- Carries the roll motor of a drone's camera gimbal behind the camera, and turns with the pan motor above it.
- Datum: where the pan axis (z) crosses the roll axis (y, aft).
- Pan motor's rotor: 12.2 mm across, its closed end at z 20.3, facing down. It is glued in, and the link hangs from it.
- Roll motor: fixed base 12.6 mm across and 2.4 mm thick, its back at y 14.5. The base has an M1.2 thread in its rim, from below.
- Thin leads with plugs of 2.2 x 1.2 mm come down the pan shaft and go forward through the roll shaft. They must not chafe.
- Fixed stop lug for pan: 16° wide, facing forward, reaching down to z 22.4 at radius 6.4 to 7.4. Travel 30° each way.
- The roll part's rim is 14.8 mm across and ends at y 11.4. It has a gap of 114°, 0.9 mm deep and centred upward, for a travel of 49° each way.
- A cover 1 mm thick is glued on the link's back, and keeps the leads in.
- Room: the bay's wall is 20 mm from the pan axis.
- Torque up to 3.5 N mm. Both motor axes must stay square.
- 500,000 a year, at low cost.

The forces are small, but both motor seats must be round and square to each other. Milling the whole link from solid costs too much at this volume. It is die cast in A380 aluminium, only the seats are milled, and it is painted.

The link is an angle, 10.4 mm wide: an arm under the pan motor and a bar down the back, ending at y 18.2. Even its corners stay within 19 mm of the pan axis, and those of the cover within 19.8 mm. Each end has a cup with a milled seat 0.03 mm larger than its motor, and a 0.3 mm lead-in.

The leads lie in a channel in the back, 7.8 mm wide and 2.5 mm deep. They enter and leave by 5.2 mm holes, which leave room for rubber grommets.

The pan cup's rim has a gap of 60 + 16 = 76° for the fixed lug. The roll cup carries a lug of its own, 114 - 98 = 16° wide. One screw from below enters the roll motor's rim.

The part in build123d (millimetres):

```python
"""Pan link."""

import math
from functools import cache
from build123d import *

UP = (0, 0, 1)
DOWN = (0, 0, -1)
AFT = (0, 1, 0)
BOND = 0.03
DRAFT = 1.0
PAN_Y = -51
GIMBAL_Z = 11
PAN = (-30, 30)
CUP_D = 14.8
GROMMET_HOLE = 5.2
GIMBAL_MOTOR_H = 6
GIMBAL_ROTOR_D = 12.2
GIMBAL_STATOR_D = 12.6
BASE_T = 2.4
ROLL_CLEAR_D = 1.4
LEAD_IN = 0.3
ROLL_ROTOR_Y = -42.5
PAN_ROTOR_Z = 31.3
LINK_HALF, LINK_BACK, LUG = 5.2, 18.2, 16


def sin(angle):
    return math.sin(math.radians(angle))


def cos(angle):
    return math.cos(math.radians(angle))


def tan(angle):
    return math.tan(math.radians(angle))


def polar(r, angle):
    return r * cos(angle), r * sin(angle)


def oblong(x0, x1, y0, y1):
    return [(x0, y0), (x1, y0), (x1, y1), (x0, y1)]


def block(x0, x1, y0, y1, z0, z1):
    return Solid.make_box(x1 - x0, y1 - y0, z1 - z0, Plane((x0, y0, z0)))


def peg(at, along, d, length, draft=DRAFT):
    """A boss or cored hole, d across at its start."""
    plane = Plane(Vector(at), z_dir=along)
    return Solid.make_cone(d / 2, d / 2 - length * tan(draft), length, plane) if draft else Solid.make_cylinder(d / 2, length, plane)


def grown(corners, by):
    """The polygon with each side moved outward."""
    p = [Vector(c) for c in corners]
    sense = math.copysign(1, sum(a.cross(b).Z for a, b in zip(p, p[1:] + p[:1])))
    out = [(b - a).normalized().cross(Vector(0, 0, sense)) for a, b in zip(p, p[1:] + p[:1])]
    return [tuple(c + (m + n) * (by / (1 + m.dot(n))))[:2] for c, m, n in zip(p, out[-1:] + out, out)]


def outline(corners, r=0.0):
    """A closed wire through corners that lie in one plane, rounded by r."""
    p = [Vector(c) for c in corners]
    if not r:
        return Wire.make_polygon(p)
    arcs = []
    for a, b, c in zip(p[-1:] + p, p, p[1:] + p[:1]):
        u, v = (a - b).normalized(), (c - b).normalized()
        half = u.get_angle(v) / 2
        back = min(r / tan(half), 0.47 * (a - b).length, 0.47 * (c - b).length)
        arcs.append((b + u * back, b + (u + v).normalized() * back * (1 - sin(half)) / cos(half), b + v * back))
    return Wire([e for a, b in zip(arcs, arcs[1:] + arcs[:1]) for e in (Edge.make_three_point_arc(*a), Edge.make_line(a[2], b[0]))])


def slab(corners, z0, z1, r=0.0, draft=DRAFT, at=Plane.XY):
    """The rounded polygon, drawn from z0 to z1 and narrowing by the draft."""
    less = abs(z1 - z0) * tan(draft)
    foot = outline([at.from_local_coords((*c, z0)) for c in corners], r)
    if not draft:
        return Solid.extrude(Face(foot), at.z_dir * (z1 - z0))
    return Solid.make_loft([foot, outline([at.from_local_coords((*c, z1)) for c in grown(corners, -less)], r and max(r - less, 0.1))], True)


def diamond(corners, z, down, up, r=0.0, draft=DRAFT, at=Plane.XY):
    """The rounded polygon, drafted both ways from a parting at z."""
    rims = [(z - down, down * tan(draft)), (z, 0), (z + up, up * tan(draft))]
    return Solid.make_loft([outline([at.from_local_coords((*c, h)) for c in grown(corners, -less)], r and max(r - less, 0.1)) for h, less in rims], True)


def about(x, y, w, h):
    return oblong(x - w / 2, x + w / 2, y - h / 2, y + h / 2)


def spun(profile, at=Plane.XY, start=0, angle=360):
    """The polygon of (radius, height), revolved about the plane's normal."""
    face = Face(Wire.make_polygon([at.from_local_coords((*polar(r, start), z)) for r, z in profile]))
    return Solid.revolve(face, angle, Axis(at.origin, at.z_dir))


def ring(d, bore, z0, z1, at=Plane.XY, start=0, angle=360):
    return spun(oblong(bore / 2, d / 2, z0, z1), at, start, angle)


def cut(*shapes):
    add(list(shapes), mode=Mode.SUBTRACT)


SIDE_VIEW = Plane.YZ  # outlines in (y, z), drawn along x
FRONT_VIEW = Plane.XZ  # outlines in (x, z), drawn forward
ABOUT_Y = Plane((0, 0, 0), x_dir=UP, z_dir=AFT)  # angles run from +z toward +x


def stop_notch(d, bore, z0, z1, at, middle, span):
    return ring(d + 1, bore - 0.5, z0, z1, at, middle + span[0] - LUG / 2, span[1] - span[0] + LUG)


def lug(d, bore, z0, z1, at, middle):
    return ring(d - 0.1, bore + 0.1, z0, z1, at, middle - LUG / 2, LUG)


def seat(d, floor, mouth, at):
    """A machined bore with a lead-in at its mouth."""
    out = math.copysign(1, mouth - floor)
    return spun([(0, floor), (d / 2 + BOND / 2, floor), (d / 2 + BOND / 2, mouth - out * LEAD_IN), (d / 2 + BOND / 2 + LEAD_IN, mouth), (d / 2 + BOND / 2 + LEAD_IN, mouth + out * 0.2), (0, mouth + out * 0.2)], at)


ROLL_SEAT = ROLL_ROTOR_Y + GIMBAL_MOTOR_H - PAN_Y
LINK_TOP = PAN_ROTOR_Z - GIMBAL_Z
LINK_FOOT, LINK_HOLE_Z = -8.8, LINK_TOP - 4.2
LINK_SEATS = [(GIMBAL_STATOR_D, ROLL_SEAT, ROLL_SEAT - 2.8, ABOUT_Y), (GIMBAL_ROTOR_D, LINK_TOP, LINK_TOP + 2.8, Plane.XY)]


@cache
def make_pan_link():
    side = [(ROLL_SEAT - 3, LINK_FOOT), (LINK_BACK, LINK_FOOT), (LINK_BACK, LINK_TOP + 1.6), (4, LINK_TOP + 1.6), (4, LINK_TOP - 1.2), (ROLL_SEAT, LINK_TOP - 1.2), (ROLL_SEAT, -6.5), (ROLL_SEAT - 3, -6.5)]
    cup_start, cup_top = (mouth for _, _, mouth, _ in LINK_SEATS)
    with BuildPart() as link:
        add(diamond(side, 0, LINK_HALF, LINK_HALF, 0, 1.5, SIDE_VIEW))
        add([spun([(0, cup_start), (CUP_D / 2, cup_start), (CUP_D / 2, ROLL_SEAT + 1.1), (0, ROLL_SEAT + 1.4)], ABOUT_Y), spun([(0, LINK_TOP - 1.55), (CUP_D / 2, LINK_TOP - 1.3), (CUP_D / 2, cup_top), (0, cup_top)], start=90)])
        cut(block(-8, 8, 0, cup_start, LINK_FOOT - 1, -5))
        cut(*[seat(*sizes) for sizes in LINK_SEATS], ring(GROMMET_HOLE, 0, LINK_TOP - 2, LINK_TOP + 1))
        add(lug(CUP_D, GIMBAL_STATOR_D, cup_start - 1, cup_start + LEAD_IN + 0.1, ABOUT_Y, 0))
        cut(stop_notch(CUP_D, GIMBAL_ROTOR_D, cup_top - 0.9, cup_top + 1, Plane.XY, 270, PAN))
        cut(slab(oblong(-3.9, 3.9, -6, LINK_TOP - 0.2), -LINK_BACK - 0.5, -ROLL_SEAT - 1.2, 1, 3, FRONT_VIEW), slab(oblong(-3.9, 3.9, 8.4, ROLL_SEAT), LINK_TOP + 2, LINK_TOP, 1, 3))
        cut(*[peg((0, ROLL_SEAT - 1, z), AFT, GROMMET_HOLE, 4, 0) for z in (0, LINK_HOLE_Z)])
        screw_y = ROLL_SEAT - BASE_T / 2
        cut(slab(about(0, screw_y - 1.5, 3.5, 6.5), LINK_FOOT + 1.4, LINK_FOOT - 1, 1.6, -3), peg((0, screw_y, -5), DOWN, ROLL_CLEAR_D, 4, 0))
    return link.part


result = make_pan_link()
```
